Behind the frame of a small quadcopter a satellite module must look at the sky. Its holder clips onto the two rear posts. Origin midway between the posts, on the lugs of the seat below; y rearward, z up, mm.

- Posts: 3.5 across, at (±6, 0). Another seat stacks on top and needs the space above z 8.5.
- The deck overhead ends at y 3.2. It is screwed onto the posts' upper ends after the seats are on.
- Module: 15 square and 7.2 high with its socket underneath, about 4 g. It is taped in.
- A plug 5.8 wide and 2.6 high enters from the -x side, 4 ahead of the module's centre and next to its floor.
- A radio receiver, 11 x 12, is taped beneath and needs a flat face.
- Once the deck and the seat above are off, it comes off upward by hand, without screws of its own.
- No elastic plastics. Made 1,000 times a year.

The module goes behind the deck's edge, with its centre at y 15, so the deck doesn't cover it. The seat is an open tray printed in PA12 powder.

Its floor is 1.2 mm thick and the module 7.2 mm high, which makes 8.4 mm. The walls are 8.5 mm high, so they just cover the module's edge, and the next seat stands directly on the lugs, which are as high. The pocket is 15.4 mm square with a small lead-in, and its side and rear walls are 1 to 1.1 mm thick.

On the -x side an opening 6.8 mm wide lets the plug in, with 0.5 mm on each side. The rest of the underside is flat for the receiver.

Two lugs reach forward to the posts. Nylon is too stiff to stretch over them, so each bore is 3.4 mm with a 0.8 mm slit, and springs open as it is pushed down its post, before the deck goes on.

The model, in build123d:

```python
"""GPS seat."""

import math
from build123d import *

REAR_POST = (6, 68.5)
EDGE = 0.3
LUG_D, LUG_HOLE, COLLAR_BORE, LUG_GRIP, LUG_SLIT = 6.2, 3.8, 3.4, 4.5, 0.8
SEAT_PLAY = 0.4
GPS_SEAT = (17.6, 20, 8.5)
GPS_W = 15
GPS_Y = 15
GPS_PLUG_Y = -4
SEAT_WALL = 1.2
SH_H = 2.9


def rounded(corners):
    """A flat outline through corners (x, y, radius)."""
    points, turns, edges = [Vector(x, y) for x, y, _ in corners], [], []
    for k, (p, (_, _, r)) in enumerate(zip(points, corners)):
        a, b = (points[k - 1] - p).normalized(), (points[(k + 1) % len(points)] - p).normalized()
        half = math.radians(a.get_angle(b)) / 2
        run = r / math.tan(half)
        turns.append((p + a * run, p + (a + b).normalized() * (r / math.sin(half) - r), p + b * run, b))
    for (start, middle, end, way), following in zip(turns, turns[1:] + turns[:1]):
        if (end - start).length > 1e-6:
            edges.append(Edge.make_three_point_arc(start, middle, end))
        straight = (following[0] - end).dot(way)
        assert straight > -1e-6, f"the radii at {end} overlap"
        if straight > 1e-6:
            edges.append(Edge.make_line(end, following[0]))
    face = Face(Wire(edges))
    return face if face.normal_at().Z > 0 else -face


def pair(x, y):
    return [(x, y), (-x, y)]


def lug_bore(height, slit):
    """A bore that grips a post all along, or only at both ends in a lug over 13.5 high, with lead-ins and a slit toward that angle."""
    r, wide = COLLAR_BORE / 2, LUG_HOLE / 2
    relief = [(r, LUG_GRIP), (wide, LUG_GRIP + EDGE), (wide, height - LUG_GRIP - EDGE), (r, height - LUG_GRIP)] if height > 3 * LUG_GRIP else []
    with BuildPart() as bore:
        revolve(turned([(0, 0), (wide, 0), (r, EDGE), *relief, (r, height - EDGE), (wide, height), (0, height)]), Axis.Z)
        with BuildSketch():
            Rectangle(LUG_D / 2 + 0.1, LUG_SLIT, rotation=slit, align=(Align.MIN, Align.CENTER))
        extrude(amount=height)
    return bore.part


def turned(profile):
    """A half section (r, z) to revolve about z."""
    return Plane.XZ * rounded([(r, z, 0) for r, z in profile])


w, length, h = GPS_SEAT
posts, pocket = pair(REAR_POST[0], 0), GPS_W + SEAT_PLAY
with BuildPart() as seat:
    with BuildSketch():
        with Locations((0, GPS_Y + GPS_W / 2 + SEAT_WALL - length / 2)):
            RectangleRounded(w, length, 1.8)
        with Locations(*[(x, 2.5) for x, _ in posts]):
            SlotCenterToCenter(5, w - 2 * REAR_POST[0] + 0.2, rotation=90)
    extrude(amount=h)
    with BuildSketch(Plane.XY.offset(SEAT_WALL)):
        with Locations((0, GPS_Y)):
            RectangleRounded(pocket, pocket, 0.5)
    extrude(amount=h, mode=Mode.SUBTRACT)
    with BuildSketch(Plane.XY.offset(h)):                   # lead-in
        with Locations((0, GPS_Y)):
            RectangleRounded(pocket + EDGE, pocket + EDGE, 0.5 + EDGE)
    extrude(amount=-EDGE, taper=45, mode=Mode.SUBTRACT)
    with Locations((-w / 2, GPS_Y + GPS_PLUG_Y, 0)):        # the plug's way in
        Box(w - GPS_W + 4, 6.8, 2 * (SEAT_WALL + SH_H + EDGE), mode=Mode.SUBTRACT)
    with Locations(*posts):
        add(lug_bore(h, -90), mode=Mode.SUBTRACT)

result = seat.part
```
